Four arm roots of a small quadcopter are clamped under this plate, and the flight controller stands on top of it. From the plate's centre, with y along the body, M3 screws pass at x 17.5, y 50 and x 5.5, y 37.5 mm (400 N each, locating the arms) and at x 17.5, y 98 mm (250 N), mirrored to all quadrants. The arms have shoulders that face the plate's sides at x = 23.1 mm. The controller has M3 holes on a 45 mm square, and its posts must screw in from above, with nobody holding the nuts; its leads come up from below. Propellers of 127 mm turn about axes 88.4 mm out in x and y. A landing puts 25 N on one arm's end. Make it light and fit for outdoor use, for 25 frames a year.

The arms' shoulders set the width: 46 mm leaves them 0.1 mm, so the plate's edge helps to stop an arm from turning. The controller's holes lie almost on that edge, so four ears of 4 mm radius carry them, well away from the propellers. Hexagonal traps under the ears, 5.6 mm across flats and 2 mm deep, grip the nuts.

I print it in ASA, solid and with its top face on the bed. Traps and pockets then open upward and need no supports. The plate is 3.5 mm thick, but pockets 2.5 mm deep leave a 1 mm skin where little load passes. It stays solid over each pair of arm screws, between the inner screws, and along both sides from root to root.

The arm screws' holes are drilled to 3.1 mm to locate, and the end holes clear at 3.4. Three 10 mm holes pass the controller's leads, and two slots of 36 x 3 mm take ties.

The part in CadQuery (millimetres):

```python
"""Middle plate."""

import math
import cadquery as cq

BODY_L, BODY_W, CORNER_R = 208, 46, 4
MIDDLE_T = 3.5
POST_X = 17.5
POST_Y = 98
SPACER_Y = 50
ROOT_Y = 51  # where an arm's centre line crosses x = POST_X
BOLT_X, BOLT_Y = 5.5, 37.5  # the inner bolt of each arm
BOLT_HOLE = 3.4  # clears M3
ROOT_HOLE = 3.1  # drilled snug on M3, here and in the arms, so that the screws locate the arm
LEAD_IN = 0.3  # chamfer of the outer edge on the bed, and of the frame's screw holes on the underside
PORT_D, PORT_Y = 10, 81  # for leads and an antenna
ACCESS_D, ACCESS_PITCH, ACCESS_COUNT = 10, 18.5, 3  # for the flight controller's leads
SLOT_W = 3
MIDDLE_SLOT_L = 36  # between the ears of the middle plate
BOARD_PITCH, EAR_R, EAR_BLEND = 45, 4, 3  # KK2 flight controller, M3 on a 45 mm square
TRAP_AF, TRAP_DEPTH = 5.6, 2  # traps under the ears grip M3 nuts, so that its posts are screwed in from above
SKIN = 1
RIB = 1.2
BOSS_D = 9  # round the screws
TOE_Y = 15
TUCK = 3
QUADRANTS = [(1, 1), (-1, -1), (-1, 1), (1, -1)]


def four(x, y):
    return [(sx * x, sy * y) for sx, sy in QUADRANTS]


POSTS = four(POST_X, POST_Y)
SPACERS = four(POST_X, SPACER_Y)
BOLTS = four(BOLT_X, BOLT_Y)
BOARD_HOLES = four(BOARD_PITCH / 2, BOARD_PITCH / 2)
PORTS = [(0, -PORT_Y), (0, PORT_Y)]
SLOTS = [(-POST_X, 0), (POST_X, 0)]


def pocket(width, length):
    """Plan of the pocket under a plate of this size. It leaves a rim, bosses round the four end screws and collars round the ports."""
    boss = (
        cq.Sketch()
        .rect(width - 2 * POST_X + BOSS_D, length - 2 * POST_Y + BOSS_D)
        .vertices()
        .fillet(BOSS_D / 2)
    )
    return (
        cq.Sketch()
        .rect(width - 2 * RIB, length - 2 * RIB)
        .push(four(width / 2, length / 2))
        .face(boss, mode="s")
        .push(PORTS)
        .circle(PORT_D / 2 + RIB, mode="s")
    )


ribbing = pocket(BODY_W, BODY_L)
# Solid over each arm's pair of screws, and along both edges from root to root
arm_pitch = math.hypot(POST_X - BOLT_X, SPACER_Y - BOLT_Y)
arm_angle = math.degrees(math.atan2(SPACER_Y - BOLT_Y, POST_X - BOLT_X))
arm_mids = four((BOLT_X + POST_X) / 2, (BOLT_Y + SPACER_Y) / 2)
ribbing = (
    ribbing.push(arm_mids[:2])
    .slot(arm_pitch, BOSS_D, arm_angle, mode="s")
    .push(arm_mids[2:])
    .slot(arm_pitch, BOSS_D, -arm_angle, mode="s")
    .push([(-BODY_W / 2, 0), (BODY_W / 2, 0)])
    .rect(2 * TUCK, 2 * (ROOT_Y + TOE_Y), mode="s")
    .push([(0, -BOLT_Y), (0, BOLT_Y)])
    .rect(2 * BOLT_X, BOSS_D, mode="s")
)
# Bosses for the flight controller, and ribs beside the slots
rib_x = POST_X - (SLOT_W + RIB) / 2
ribbing = (
    ribbing.push(BOARD_HOLES)
    .circle(BOSS_D / 2, mode="s")
    .push([(-rib_x, 0), (rib_x, 0)])
    .rect(RIB, 2 * SPACER_Y, mode="s")
)

ears = cq.Workplane("XY").pushPoints(BOARD_HOLES).circle(EAR_R).extrude(MIDDLE_T)
plate = (
    cq.Workplane("XY")
    .box(BODY_W, BODY_L, MIDDLE_T, centered=(True, True, False))
    .edges("|Z")
    .fillet(CORNER_R)
    .union(ears)
    .edges("|Z")
    .filter(
        lambda e: abs(e.Center().y) < SPACER_Y
        and math.isclose(abs(e.Center().x), BODY_W / 2, abs_tol=0.01)
    )
    .fillet(EAR_BLEND)
    .faces(">Z")
    .edges()
    .chamfer(LEAD_IN)
)
plate = (
    plate.faces("<Z")
    .workplane(origin=(0, 0, 0))
    .pushPoints(SLOTS)
    .slot2D(MIDDLE_SLOT_L, SLOT_W, 90)
    .cutThruAll()
    .rarray(1, ACCESS_PITCH, 1, ACCESS_COUNT)
    .hole(ACCESS_D)
    .pushPoints(PORTS)
    .hole(PORT_D)
    .pushPoints(BOARD_HOLES)
    .hole(BOLT_HOLE)
    .pushPoints(POSTS)
    .cskHole(BOLT_HOLE, BOLT_HOLE + 2 * LEAD_IN, 90)
    .pushPoints(SPACERS + BOLTS)
    .cskHole(ROOT_HOLE, ROOT_HOLE + 2 * LEAD_IN, 90)
)

# Each trap has a corner towards +y
trap_r = TRAP_AF / 2 / math.cos(math.radians(30))
trap_corners = [
    (trap_r * math.cos(math.radians(a)), trap_r * math.sin(math.radians(a)))
    for a in range(30, 390, 60)
]
trap = cq.Workplane("XY").polyline(trap_corners).close().extrude(TRAP_DEPTH)
traps = (
    cq.Workplane("XY")
    .pushPoints(BOARD_HOLES)
    .eachpoint(lambda loc: trap.val().moved(loc))
)
pockets = cq.Workplane("XY").placeSketch(ribbing).extrude(MIDDLE_T - SKIN)

result = plate.cut(traps).cut(pockets)
```
